- Ties the two skid rails of a wood crusher together and holds the machine to the floor.
- The rails' facing sides are flat, 80 high and 468 apart; the member is welded between them and also rests on the floor.
- It takes two M12 floor anchors, one near each rail. Their nuts must be reached with a spanner after the machine is in place.
- The machine weighs 640 kg and carries a rotor at 1,941 rpm. The anchors keep the stand from swaying.
- Concrete floor, damp air, wood dust.
- Two in each machine, 600 a year.

A length of S235 channel, 80 x 43 x 5, matches the rails' height and needs only a square saw cut at 468 and two drilled holes. One flange lies on the floor and takes the anchors. The channel's open side leaves 70 between the flanges for a spanner.

The 14 mm holes pass through the lower flange only, 205 either side of the middle. That puts each anchor 29 from a rail, so its pull goes into the welded corner instead of bending the middle of the member. They stand 26 from the channel's back, where a 24 mm washer lies flat between the web and the flange's edge.

The upper flange lies 70 above the holes, so the floor can't be drilled through them with the machine in place. The anchors are set in the floor first, to a template of the holes, and the machine is lowered over them.

The part in build123d (millimetres):

```python
"""Cross member."""

from build123d import *

SIDES = (-1, 1)
CHANNEL_H, CHANNEL_FLANGE = 80, 43
CHANNEL_T = 5  # flanges parallel and as thick as the web
WEB_Y = 234  # from the member's middle to the back of each skid rail
ANCHOR_Y, ANCHOR_HOLE = 205, 14  # for M12 floor anchors, close to the rails
RAIL_GAUGE = 26


def span(x0, y0, x1, y1):
    """The corners of a rectangle."""
    return [(x0, y0), (x1, y0), (x1, y1), (x0, y1)]


def channel(length, height=CHANNEL_H, flange=CHANNEL_FLANGE, wall=CHANNEL_T):
    """Along x about its middle, the back on y = 0, the flanges toward +y, standing on z = 0."""
    with BuildPart() as part:
        with BuildSketch(Plane.YZ):
            Polygon(*span(0, 0, flange, height), align=None)
            Polygon(*span(wall, wall, flange, height - wall), align=None, mode=Mode.SUBTRACT)
        extrude(amount=length / 2, both=True)
    return part.part


with BuildPart() as member:
    add(channel(2 * WEB_Y))
    with Locations(*[(side * ANCHOR_Y, RAIL_GAUGE, CHANNEL_T) for side in SIDES]):
        Hole(ANCHOR_HOLE / 2, CHANNEL_T)

result = member.part
```
